- Clamp flange at each end of a flexible vacuum connector. It seals to an ISO-K 63 port and carries a thin-walled tube.
- Datum: the sealing face. Outside 95 mm, thickness 12 mm, to ISO 1609.
- Centering ring: enters a recess 70.0 to 70.2 mm across, 4.5 mm deep. Its O-ring seals on the face outside the recess.
- Four M8 claws, 10 to 13 N·m: hook into a seat 90 mm across, 10 mm behind the datum.
- Loose bolt collar: caught by a ring of 3 mm round wire, centred 5 mm behind the datum.
- Tube, stainless 304: bore 60.2 mm, its end turned to 62.5 mm for 2 mm with a 0.5 mm chamfer. The end stands 8.5 mm behind the datum. The joint must be gas-tight, with no gap open to the vacuum.
- Pull along the axis: up to 500 N.
- High vacuum, dry gases, 150 °C bake.
- 2,000 a year.

The standard fixes the outside, so the free choice is how the tube joins. I give it a socket 62.6 mm across and 1.5 mm deep in the floor of the claw seat. The tube bottoms there, and its shoulder stays 0.5 mm clear of that floor. A TIG weld round the bore closes the joint from the vacuum side. Four millimetres of metal remain between it and the recess floor, which keeps heat away from the sealing face.

The wire groove has a 1.5 mm radius and bottoms at 92 mm across. That is outside the 90 mm claw seat, so the claws don't press over it.

The material is stainless 304, which welds to a like tube without filler and bears the bake bare. The flange is turned from hollow bar, back first. Sealing face, recess and bore follow in one chucking, so they run true. Inside corners have a 0.5 mm radius for the tool nose, and the tube's chamfer clears the one in the socket. Rim edges are chamfered 0.5 mm.

The part in build123d (millimetres):

```python
"""Flange. Sealing face on z = 0, back toward +z."""

from build123d import *

BORE = 60.2  # as in 2.5 inch vacuum tube
CHAMFER = 0.5
EDGE_BREAK = 0.3
CORNER_R = 0.5  # turned inside corners
FLANGE_D = 95
FLANGE_T = 12
RECESS_D = 70.1  # ISO 1609: 70 +0.2, takes the centering ring
RECESS_DEPTH = 4.5
CLAW_SEAT_D = 90  # ISO-K claws hook behind the rim round this seat
CLAW_SEAT_DEPTH = 2
RING_GROOVE_R = 1.5  # takes the retaining ring of an ISO-F collar
RING_GROOVE_Z = 5
SOCKET_D = 62.6  # centres the tube
SOCKET_DEPTH = 1.5
CLAW_SEAT_Z = FLANGE_T - CLAW_SEAT_DEPTH
SOCKET_Z = CLAW_SEAT_Z - SOCKET_DEPTH


def rims(builder, *places):
    """The circular edges at the given (diameter, z)."""
    circles = builder.edges().filter_by(GeomType.CIRCLE)
    return [min(circles, key=lambda edge: abs(2 * edge.radius - d) + abs(edge.arc_center.Z - z)) for d, z in places]


with BuildPart() as flange:
    with BuildSketch():
        Circle(FLANGE_D / 2)
    extrude(amount=FLANGE_T)
    # Bore and recess for the centering ring
    with Locations(Rot(180, 0, 0)):
        CounterBoreHole(BORE / 2, RECESS_D / 2, RECESS_DEPTH)
    # Socket and claw seat
    with Locations((0, 0, FLANGE_T)):
        CounterBoreHole(SOCKET_D / 2, CLAW_SEAT_D / 2, CLAW_SEAT_DEPTH, FLANGE_T - SOCKET_Z)
    # Groove round the rim
    with Locations((0, 0, RING_GROOVE_Z)):
        Torus(FLANGE_D / 2, RING_GROOVE_R, mode=Mode.SUBTRACT)
    chamfer(rims(flange, (FLANGE_D, 0), (FLANGE_D, FLANGE_T)), CHAMFER)
    chamfer(rims(flange, (RECESS_D, 0), (CLAW_SEAT_D, FLANGE_T), (SOCKET_D, CLAW_SEAT_Z)), EDGE_BREAK)
    fillet(rims(flange, (RECESS_D, RECESS_DEPTH), (CLAW_SEAT_D, CLAW_SEAT_Z), (SOCKET_D, SOCKET_Z)), CORNER_R)

result = flange.part
```
